The camera housing on a driverless truck needs a front plate that closes it and also holds it to the mast below. Each truck has one, so 300 are needed a year.

Heights are from the floor, y from the centre line.

- Housing side walls: outer faces at y = ±128; they end against the plate's rear face, from z = 963 up.
- Lid: underside at z = 1,026.
- Mast cover: a flat sheet flush with the plate's rear face, reaching up to z = 958.
- Mast: threaded M5 holes at y = ±116, z = 880, behind the mast cover.
- Forward camera: lenses in a field 76 × 12 mm centred at y = 0, z = 992, 8 mm behind the plate's rear face. A clear pane goes on from inside.
- The housing comes off with the truck's outer shell, with screws reached from the front.

The plate has to close the housing and reach the mast's threads 83 mm below it. A flat sheet does both if it simply runs on downwards, so there is no bracket. It is 256 mm wide and reaches from z = 845 to 1,026, laser cut from 2 mm DC01 without a bend.

Below the housing it laps over the mast cover by 113 mm. This hides the joint between them. Two 5.5 mm holes at z = 880 take the M5 screws from the front, 12 mm in from the side edges and 35 mm above the lower one.

The window is 90 × 24 mm with 6 mm corners, which leaves 7 mm beside the lens field and 6 mm above and below it. The two free lower corners are rounded to 4 mm, because hands pass them. The upper corners meet the lid and stay square. Rounded corners alone would leave the plate's laser-cut edges sharp, and a hand could be cut on them. So the blank is brushed on both sides before it is welded to the housing, which breaks its outline and window by 0.3 mm on both faces. The two holes need no break, as the screws' heads cover them.

The part in build123d (millimetres):

```python
"""Housing front."""

from functools import cache
from build123d import *

SKIN = 2
EDGE_BREAK = 0.3  # on both rims of the outline and window; screw heads cover the holes
HOUSING_FRONT = -55
HOUSING_TOP = 1028
MAST_HALF = 128
HOUSING_LIP_Z = 845
CAMERA_Z = 992
WINDOW = (90, 24)
MAST_SCREW_Y = 116
MAST_SCREW_Z = (720, 880)
SIDES = (-1, 1)
CLEAR = {3: 3.4, 4: 4.5, 5: 5.5, 6: 6.6, 8: 9, 10: 11, 12: 13.5, 20: 21}


def outline(corners, plane=Plane.XY):
    """A polygon of corners (u, v) or (u, v, radius)."""
    points = [c[:2] for c in corners]
    clockwise = sum(a[0] * b[1] - a[1] * b[0] for a, b in zip(points, points[1:] + points[:1])) < 0
    with BuildSketch(plane) as sketch:
        Polygon(*(points[::-1] if clockwise else points), align=None)
        for u, v, radius in sorted((c for c in corners if len(c) > 2), key=lambda c: c[2]):
            fillet(sketch.vertices().sort_by_distance((u, v, 0))[0], radius)
    return sketch.sketch


def mirrored(half):
    """The corners of one half and of its image across the second axis."""
    return [*half, *((-c[0], *c[1:]) for c in half[::-1])]


def holes(d, *centres):
    """Round holes in the sketch at hand."""
    with Locations(*centres):
        Circle(d / 2, mode=Mode.SUBTRACT)


@cache
def make_housing_front():
    with BuildPart() as front:
        with BuildSketch(Plane.YZ.offset(HOUSING_FRONT)):
            add(outline(mirrored([(MAST_HALF, HOUSING_LIP_Z, 4), (MAST_HALF, HOUSING_TOP - SKIN)])))
            holes(CLEAR[5], *((s * MAST_SCREW_Y, MAST_SCREW_Z[1]) for s in SIDES))
            with Locations((0, CAMERA_Z)):
                RectangleRounded(*WINDOW, 6, mode=Mode.SUBTRACT)
        extrude(amount=-SKIN)
        chamfer([e for face in front.faces().filter_by(Axis.X) for e in face.edges() if not e.is_closed], EDGE_BREAK)
    return front.part


result = make_housing_front()
```
